- Job: top piece of a small air gripper. It hangs the gripper from the machine, brings the air in, and lets the head below turn until it is clamped.
- Datum: the plane where it meets the turning sleeve; up is positive.
- Above: a hollow rod with an M5 x 0.8 stud, 4.5 mm long, sealing on the port face. That face may lie up to 13 mm above the datum.
- Below: the sleeve's bore, 5.2 mm in diameter and 4.1 deep, to be sealed at any angle with a 3.5 x 1 O-ring.
- Around: a split clamp up to 3.5 mm above the datum. It is 6.8 mm in bore from 1.6 mm up, and 8 mm below that. The head must not fall out while the clamp is slack.
- Tightened to 1 N m with a spanner; air -85 to +100 kPa, -20 to 110 °C.
- 2,000 a year.

The piece needs spanner flats above and round surfaces below, so I turn it from 8 mm hexagon bar in free-cutting brass, then nickel plate it. The hexagon is 7.5 mm high, with its corners turned to 9 mm.

The clamp grips a 6.8 mm neck. At its end a 7.8 mm rim, 1.5 long, sits in the clamp's wider part and cannot pass the 6.8 mm bore while the halves are only slack.

The spigot is 5.15 mm in diameter, a free fit in the 5.2 bore, and 3.8 long, so it stops short of the 4.1 mm floor. Its groove has a 3.6 mm floor, which leaves (5.2 - 3.6) / 2 = 0.8 mm for the 1 mm cord: a squeeze of a fifth at any angle.

The M5 port is blind and ends just above the neck. Only a 2 mm air bore goes on, so the clamped neck stays thick. Port face to datum is 11.1 mm.

The part in build123d (millimetres):

```python
"""Port stem."""

from math import cos, radians, tan
from build123d import *

air_bore = 2
m5 = 5
m5_drill = 4.2
relief_d = 3.6
mouth_d = 5.2
tap_depth = 6.2
drill_depth = 7.4
port_sink_d = 5.4
seal_groove = 1.3
lead_in, edge_break = 0.3, 0.2
small_hex, small_hex_d, hex_bevel = 8, 9, 30  # across flats, and over the turned corners
stem_hex_height = 7.5
neck_d, neck_length = 6.8, 3.6
rim_d, rim_length = 7.8, 1.5
play = 0.05  # comes off each spigot
spigot_d = mouth_d - play
spigot_length = 3.8
spigot_seal_at = 2.2
stem_length = neck_length + stem_hex_height
DOWN = (Align.CENTER, Align.CENTER, Align.MAX)


def turned(outline):
    """A solid about Z from (diameter, z) corners, closed along the axis."""
    points = [(d / 2, z) for d, z in outline]
    ends = [(0, z) for r, z in (points[-1], points[0]) if r]
    with BuildPart() as solid:
        with BuildSketch(Plane.XZ):
            with BuildLine():
                Polyline(*points, *ends, close=True)
            make_face()
        revolve(axis=Axis.Z)
    return solid.part


def hex_corner(flats, bevel=hex_bevel, corner_d=None):
    """A hexagon's end: the diameter of its flat face, that over its corners, and the bevel's depth there."""
    face_d, corner_d = flats - edge_break, corner_d or flats / cos(radians(30)) + edge_break
    return face_d, corner_d, (corner_d - face_d) / 2 * tan(radians(bevel))


def hexagon(flats, z, height, corner_d=None, bevel=hex_bevel):
    """Hexagon bar from z upward, with its corners bevelled at both ends and, given a diameter, turned down to it."""
    face_d, corner_d, drop = hex_corner(flats, bevel, corner_d)
    with BuildPart() as bar:
        with BuildSketch(Plane.XY.offset(z)):
            RegularPolygon(flats / 2, 6, major_radius=False)
        extrude(amount=height)
        add(turned([(face_d, z), (corner_d, z + drop), (corner_d, z + height - drop), (face_d, z + height)]), mode=Mode.INTERSECT)
    return bar.part


def countersink(d, z):
    """A 90 degree cone, down from a face."""
    return turned([(d, z), (0, z - d / 2)])


def blind_m5_outline(face=0, way=1):
    """A blind M5 hole with a flat floor, from a face inward."""
    steps = [(m5, 0), (m5, tap_depth), (m5_drill, tap_depth), (m5_drill, drill_depth)]
    return [(d, face + way * depth) for d, depth in steps]


def neck_outline(end=0, way=1):
    """A neck for the clamp, from the end of its rim to the hexagon."""
    steps = [(rim_d - 2 * edge_break, 0), (rim_d, edge_break), (rim_d, rim_length), (neck_d, rim_length), (neck_d, neck_length)]
    return [(d, end + way * length) for d, length in steps]


def groove_ring(z, d=relief_d, width=seal_groove):
    """What a groove takes from a spigot: an O-ring's, unless its floor and width are given."""
    with BuildPart() as groove:
        with Locations((0, 0, z)):
            Cylinder(d, width)
            Cylinder(d / 2, width, mode=Mode.SUBTRACT)
    return groove.part


with BuildPart() as stem:
    add(turned(neck_outline()))
    Cylinder(spigot_d / 2, spigot_length, align=DOWN)
    chamfer(stem.edges().group_by(Axis.Z)[0], lead_in)
    add(groove_ring(-spigot_seal_at), mode=Mode.SUBTRACT)
    add(hexagon(small_hex, neck_length, stem_hex_height, small_hex_d))
    add(turned(blind_m5_outline(stem_length, -1)), mode=Mode.SUBTRACT)  # M5 port for the machine's hollow rod
    add(countersink(port_sink_d, stem_length), mode=Mode.SUBTRACT)
    Hole(air_bore / 2)

result = stem.part
```
